At the front of the robot, one plate on each side carries a roller end, a motor and the foot of a light mast. That makes two a year, used left and right.

The datum is the roller's axis, x forward and z up, in mm:

- Roller bearing: 28.575 outside, flanged, pressed in from the outer face.
- Motor: axis at (-114.5, 76.1), 60 across, on the outer face with its shaft pointing inward. It has a 19.05 pilot and two M5 threads on a 50.8 circle.
- Mast foot: on the inner face, held by 4.2 screws from outside at (-5, 61.5) and (23, 85.5).
- Frame tube: against the outer face from z = -12.3 to 38.5, with a recess 34 across and 8 deep round the roller's axis for the bearing's flange. M5 screws come through it at (-146, 13.1) and (-61, 7.5); nothing can be held behind them.

The belt pulls with up to 105 N, and the roller meets foam rings at speed.

Everything mounts on one flat face or the other, so this is a flat 5 mm plate of 6061. It is laser-cut, then the bearing seat is bored on the mill, 0.01 mm under the bearing's size for a light press. It is tumbled and powder-coated, with the bearing seat, the motor's pilot hole and the two threads plugged: a coat of 0.07 mm a side would close the seat by 0.14 mm.

The frame screws arrive from outside with no access behind, so their holes are threaded in the plate. Five millimetres give an M5 screw six turns of thread.

The motor has a 19.2 mm pilot hole and two 5.5 mm screw holes, one above the other. The pilot sets the belt's centre distance; the screws only clamp.

The outline follows the load points. It drops to 27.5 mm below the roller's axis, which leaves 13 mm of metal under the seat. Between motor and mast the top edge dips, since nothing is fixed there. The holes go right through and the outline is symmetrical in thickness, so the same plate serves both sides.

CAD program (CadQuery, mm):

```python
"""Intake plate, drawn with x forward, y up and z through its thickness; the roller's axis lies at (281, 76.5)."""

import math
import cadquery as cq


def polar(r, angle, at=(0, 0)):
    return at[0] + r * math.cos(math.radians(angle)), at[1] + r * math.sin(math.radians(angle))


def heading(a, b):
    return math.degrees(math.atan2(b[1] - a[1], b[0] - a[0]))


def meet(a, ra, b, rb):
    """The point ra from a and rb from b, to the left of the line from a to b."""
    d = math.dist(a, b)
    return polar(ra, heading(a, b) + math.degrees(math.acos((ra * ra + d * d - rb * rb) / (2 * ra * d))), a)


def centres(r1, r2, length):
    """The distance between two wheels of these pitch radii that a loop of this length spans."""
    c = length / 2
    for _ in range(30):
        a = math.asin((r1 - r2) / c)
        c = (length - r1 * (math.pi + 2 * a) - r2 * (math.pi - 2 * a)) / (2 * math.cos(a))
    return c


def pitch_radius(teeth):
    return teeth * BELT_PITCH / (2 * math.pi)


def span(belt):
    return centres(pitch_radius(belt[0]), pitch_radius(belt[1]), belt[2])


SIDES = (-1, 1)  # the signs that place the two mast screws
M5 = 5
CLEAR4 = 4.5
CLEAR5 = 5.5
TUBE_H = 50.8
PLATE = 5
HEX_RING = 28.575
TIGHT = 0.01
HEX_SEAT = HEX_RING - TIGHT
BELT_PITCH = 5
SMALL = 18
MOTOR_BOLTS = 50.8
PILOT_SEAT = 19.2
DECK = 115
RAIL_Z = DECK - TUBE_H / 2
INTAKE_BELT = (SMALL, SMALL, 365)
INNER_ROLLER = (52, 76.5)
OUTER_ROLLER = (281, 76.5)
INTAKE_MOTOR = meet(INNER_ROLLER, span(INTAKE_BELT), OUTER_ROLLER, span(INTAKE_BELT))
INTAKE_BOLTS = [(135, RAIL_Z), (220, 84)]
INTAKE_OUTLINE = [(122, 72, 6), (256, 72, 6), (262, 49, 16), (300, 49, 16), (316, 80, 10), (316, 182, 8), (268, 182, 8), (250, 140, 15), (205, 140, 15), (185, 186, 14), (142, 186, 14), (122, 130, 10)]
MAST_X = 290
SOCKET_Z = 125
SOCKET_H = 50
SOCKET_SCREWS = [(MAST_X + a * 14, SOCKET_Z + SOCKET_H / 2 + a * 12) for a in SIDES]


def rounded(corners, thickness):
    """A plate whose outline is a polygon of (x, y, corner radius)."""
    body = cq.Workplane("XY").polyline([(x, y) for x, y, _ in corners]).close().extrude(thickness)
    for x, y, r in corners:
        body = body.edges(cq.selectors.NearestToPointSelector((x, y, thickness / 2))).fillet(r)
    return body


plate = (
    rounded(INTAKE_OUTLINE, PLATE)
    .faces(">Z")
    .workplane(origin=(0, 0, PLATE))
    .pushPoints([OUTER_ROLLER])
    .hole(HEX_SEAT)
    .pushPoints(INTAKE_BOLTS)
    .hole(M5)
    .pushPoints(SOCKET_SCREWS)
    .hole(CLEAR4)
    .pushPoints([INTAKE_MOTOR])
    .hole(PILOT_SEAT)
    .center(*INTAKE_MOTOR)
    .rarray(1, MOTOR_BOLTS, 1, 2)
    .hole(CLEAR5)
)

result = plate
```
